Two brackets hold a steam vessel up inside its cabinet, one on each side. The vessel has a thick steel lug on either side of its rim, and each bracket joins one lug to the base.

- Datum: vessel axis x = 0, y = 0; top of the base z = 0.
- Base: two M8 bolts at x = 219, y = ±30.
- Lug: 104 wide, 20 thick, end face at x = 236, top at z = 705.5. Two M8 tapped holes in the end face at y = ±30, z = 695.5.
- Load: 450 N downward, when the open lid hangs on that side.
- The lug reaches 134 °C, and little of that heat may reach the base.
- Room: from x = 203, where a bar lies on the base, to the base's side wall at x = 248, bolt heads included.
- The same piece must serve left and right; 1200 a year.

450 N is little for steel in compression, but the bracket is 700 mm tall, so buckling decides. A flat strip 104 × 2 would give way at about π² × 200 000 × 69 / 695² = 280 N. I therefore bend a channel from 2 mm sheet, with 22 mm legs along both sides.

The channel is 108 wide inside, so the 104 lug sits between the legs against a flat web. A 34 mm foot turns inward at the bottom and ends at x = 204, just clear of the bar. Holes of 9 mm give the M8 bolts some play for welded parts.

304 stainless conducts poorly: 15 × 0.0003 × 110 / 0.7 = 0.7 W reaches the base. Laser cutting and a press brake make it without tooling, and its symmetry makes one piece fit both sides.

CAD program (CadQuery, mm):

```python
"""Upright."""

import math

import cadquery as cq

DECK_Z = 775
DECK_T = 1.5
PANEL_Z = 60
PANEL_T = 1
BASE_Z = PANEL_Z + PANEL_T
FRAME_T = 2
BASE_TOP = BASE_Z + FRAME_T
UPRIGHT_W, BOLT_Y, FOOT_X = 112, 30, 219
LUG_T = 20
LUG_X = 236
DECK_AIR = 5
LUG_Z = DECK_Z - DECK_T - DECK_AIR - LUG_T

t, top = FRAME_T, LUG_Z + LUG_T - BASE_TOP
back = LUG_X + t
height = top - 2 * t

# Web and side legs
upright = (
    cq.Workplane("XY", origin=(back - 22 / 2, 0, 2 * t))
    .box(22, UPRIGHT_W, height, centered=(True, True, False))
    .edges("|Z and >X")
    .fillet(2 * t)
)
inside = (
    cq.Workplane("XY", origin=(LUG_X - (22 - t) / 2, 0, 2 * t))
    .box(22 - t, UPRIGHT_W - 2 * t, height, centered=(True, True, False))
    .edges("|Z and >X")
    .fillet(t)
)
upright = upright.cut(inside)

# Foot and its bend
bend_x, bend_z = back - 2 * t, 2 * t
c = math.sqrt(0.5)
foot = (
    cq.Workplane("XZ")
    .moveTo(back - 34, 0)
    .lineTo(bend_x, 0)
    .threePointArc((bend_x + 2 * t * c, bend_z - 2 * t * c), (back, bend_z))
    .lineTo(LUG_X, bend_z)
    .threePointArc((bend_x + t * c, bend_z - t * c), (bend_x, t))
    .lineTo(back - 34, t)
    .close()
    .extrude(UPRIGHT_W / 2 - 4 * t, both=True)
)
upright = upright.union(foot)

# Bolt holes in the foot and the web
foot_holes = (
    cq.Workplane("XY", origin=(0, 0, -t))
    .pushPoints([(FOOT_X, s * BOLT_Y) for s in (-1, 1)])
    .circle(9 / 2)
    .extrude(3 * t)
)
lug_holes = (
    cq.Workplane("YZ", origin=(LUG_X - t, 0, 0))
    .pushPoints([(s * BOLT_Y, top - LUG_T / 2) for s in (-1, 1)])
    .circle(9 / 2)
    .extrude(3 * t)
)
upright = upright.cut(foot_holes).cut(lug_holes)

result = upright
```
